The operator's console holds mains parts, and its left flank is open. Close it, so that no hand reaches in from the front of the machine.

Behind the opening stands a 10 mm frame plate, with a window inside a rim at least 20 mm wide at foot, front and top. The window runs on behind the front wall. Datum: the frame plate's lower front corner, y rearward, z up.
- Its front edge leans back 24° from the vertical, up to z = 252.5. Its lower edge is level.
- M4 threads at (18.5, 17), (97.8, 195), (366.5, 10) and (366.5, 242.5).
- The machine's front wall meets the flank at y = 381 to 382.5. Behind it cables cross, and the way must stay open.
- A hood's edge runs 2 mm outside the frame plate.

Apart from a leaning hand it carries nothing. It must be earthed through its fixings. 30 a year.

Only 2 mm lies between frame plate and hood, so there is no room for flanges or a thick panel. I use flat 1.5 mm DC01 steel, which leaves 0.5 mm to the hood. The frame plate's rim stiffens it at foot, front and top. The rear edge spans the window's 212.5 mm alone: reckoned as a strip 100 mm wide, it bends by 3 mm at 108 MPa under a hand's 100 N, spread over 100 mm of its height. DC01 yields at 140 MPa or more, so the edge springs back, and no hand passes the gap.

The outline follows the frame: level at the foot, 24° along the front and level at the top. At the back it stops flush with the inside of the front wall, at y = 382.5. This closes the flank to the outside and leaves the cable way open.

Laser cutting makes outline and holes in one pass, with no bend and no tool. Four 4.5 mm holes match the M4 threads. The sheet is powder coated against rust. The coating insulates, so it is kept off under the screws, which then earth the panel to the frame.

The part in build123d (millimetres):

```python
"""Console side, drawn in the machine's coordinates: the brief's datum, on the frame plate's outer face, lies at (81.5, 23.5, 726)."""

import math
from build123d import *

RIGHT, LEFT, BACK, FRONT, UP, DOWN = (Vector(v) for v in ((1, 0, 0), (-1, 0, 0), (0, 1, 0), (0, -1, 0), (0, 0, 1), (0, 0, -1)))
CUT = Mode.SUBTRACT
CLEAR = {3: 3.4, 4: 4.5, 5: 5.5, 6: 6.6, 8: 9}  # ISO 273 medium
SHEET = 1.5  # covers


def cos(degrees):
    return math.cos(math.radians(degrees))


def tan(degrees):
    return math.tan(math.radians(degrees))


def on_x(x, spots):
    return [(x, y, z) for y, z in spots]


def seat(at, way=UP, across=None):
    """A place whose z axis points along way."""
    return Location(Plane(origin=at, x_dir=across, z_dir=way))


STAND_H = 720
FILM_Y = 322
BASE_T = 6
DECK = STAND_H + BASE_T
CONSOLE_X = (80, 240)
CONSOLE_TOP = 980
PANEL_FOOT = (22, 730)
PANEL_LEAN = 24
PANEL_T = 3
RIB_T = 10
RIB_W = 20
RIB_X = CONSOLE_X[0] + SHEET, CONSOLE_X[1] - SHEET - RIB_T
BULKHEAD_Y = (84, 94)
WALL_Y = FILM_Y + BULKHEAD_Y[0] - SHEET


def slope_y(z, behind=0):
    """Where the console's sloping front, or a line so far behind it, stands at height z."""
    return PANEL_FOOT[0] + (z - PANEL_FOOT[1]) * tan(PANEL_LEAN) + (PANEL_T + behind) / cos(PANEL_LEAN)


CONSOLE_SCREWS = [(slope_y(z, RIB_W / 2), z) for z in (743, 921)] + [(390, DECK + RIB_W / 2), (390, CONSOLE_TOP - SHEET - RIB_W / 2)]


def boss(d, way, length, spots=((0, 0, 0),), mode=Mode.ADD):
    """Cylinders that stand on the spots and point along way."""
    with Locations(*[seat(at, way) for at in spots]):
        Cylinder(d / 2, length, align=(Align.CENTER, Align.CENTER, Align.MIN), mode=mode)


def holes(d, face, depth, spots):
    """Holes into the side that looks toward face."""
    boss(d, -face, depth, spots, CUT)


def clearance(m, face, depth, spots):
    holes(CLEAR[m], face, depth, spots)


def outline(*corners):
    """A sketch through corners (u, v) or (u, v, radius)."""
    with BuildSketch() as sketch:
        with BuildLine():
            Polyline(*[c[:2] for c in corners], close=True)
        make_face()
        for u, v, radius in (c for c in corners if len(c) == 3 and c[2]):
            fillet(sketch.vertices().sort_by_distance((u, v, 0))[0], radius)
    return sketch.sketch


def slab(axis, span, sketch, mode=Mode.ADD):
    """A sketch extruded between two values of an axis; it is drawn in (y, z), (x, z) or (x, y)."""
    plane = {"x": Plane.YZ.offset(min(span)), "y": Plane.XZ.offset(-max(span)), "z": Plane.XY.offset(min(span))}[axis]
    extrude(plane * sketch, amount=abs(span[1] - span[0]), dir=plane.z_dir, mode=mode)


RIB_TOP = CONSOLE_TOP - SHEET


def console_flank(back, top):
    return outline((slope_y(DECK), DECK), (back, DECK), (back, top), (slope_y(top), top))


with BuildPart() as part:
    slab("x", (CONSOLE_X[0], RIB_X[0]), console_flank(WALL_Y + SHEET, RIB_TOP))
    clearance(4, LEFT, SHEET, on_x(CONSOLE_X[0], CONSOLE_SCREWS))

result = part.part
```
